The first axis of a robot arm turns in a short column on a rover's deck. Design the fixed column; one is needed a year.

z = 0 is the deck's top, on the arm's axis.
- Deck: 5 mm aluminium with a 58 mm hole; six M6 screws on a 120 circle.
- Two thin ball bearings, 50 × 65 × 7, at z = 0 to 7 and 59 to 66, with a loose spacer tube between their outer rings. The lower ring rests on the deck.
- The arm's flange turns above, its underside at z = 70. Below it the turning shaft is 54 mm across from z = 66.
- A ring gear with an 82 mm bore turns round the column from z = 65 up. Its pinion comes to 45 mm from the axis at z = 55.

The stretched arm tips with 100 N m. Dust and rain reach the column.

With bearing centres 59 mm apart, 100 N m becomes 1,700 N on each bearing. What matters is that the two seats are in line. So the 65 mm bore runs straight through from the foot, and both seats and the foot's face are turned in one chucking.

At the top a 3 mm lip, bored 60 mm, stops the upper ring. It clears the turning shaft by 3 mm and ends at z = 69, 1 mm under the arm's flange. The deck shuts the bore from below, so no retaining ring is needed.

The ring gear limits the outside: 80 mm leaves 1 mm all round and gives a stiff 7.5 mm wall.

The foot is 136 mm across and 6 mm thick. The most loaded of its six screws sees about 4 × 100 / (6 × 0.12) = 560 N, little for M6.

The material is 6061-T6, anodised against weather with the fits masked.

CAD program (CadQuery, mm):

```python
"""Column."""

import cadquery as cq

HULL_TOP = 532
FORE_DECK_T = 5
DECK_Z = HULL_TOP + FORE_DECK_T
SHOULDER_Z = 715
CLEAR = {3: 3.4, 4: 4.5, 5: 5.5, 6: 6.6, 10: 10.2, 12: 12.5}  # holes that screws pass

JOINT_BASE = 100
TURRET_Z = SHOULDER_Z - JOINT_BASE - DECK_Z
COLUMN_TOP, COLUMN_SEAT = TURRET_Z - 9, TURRET_Z - 12


def make_column():
    flange = (
        cq.Workplane("XY")
        .circle(68)
        .extrude(6)
        .faces(">Z").edges().chamfer(0.8)
        .faces("<Z").edges().chamfer(0.5)
    )
    tube = cq.Workplane("XY").circle(40).extrude(COLUMN_TOP).faces(">Z").edges().chamfer(0.8)
    inside = (
        cq.Workplane("XY")
        .circle(32.5)
        .extrude(COLUMN_SEAT)
        .union(cq.Workplane("XY").circle(30).extrude(COLUMN_TOP))
    )
    screws = cq.Workplane("XY").polarArray(60, 0, 360, 6).circle(CLEAR[6] / 2).extrude(6)
    return (
        flange.union(tube)
        .cut(inside)
        .faces("<Z").edges(cq.selectors.RadiusNthSelector(0)).chamfer(0.6)
        .faces(">Z").edges(cq.selectors.RadiusNthSelector(0)).chamfer(0.4)
        .cut(screws)
    )


result = make_column()
```
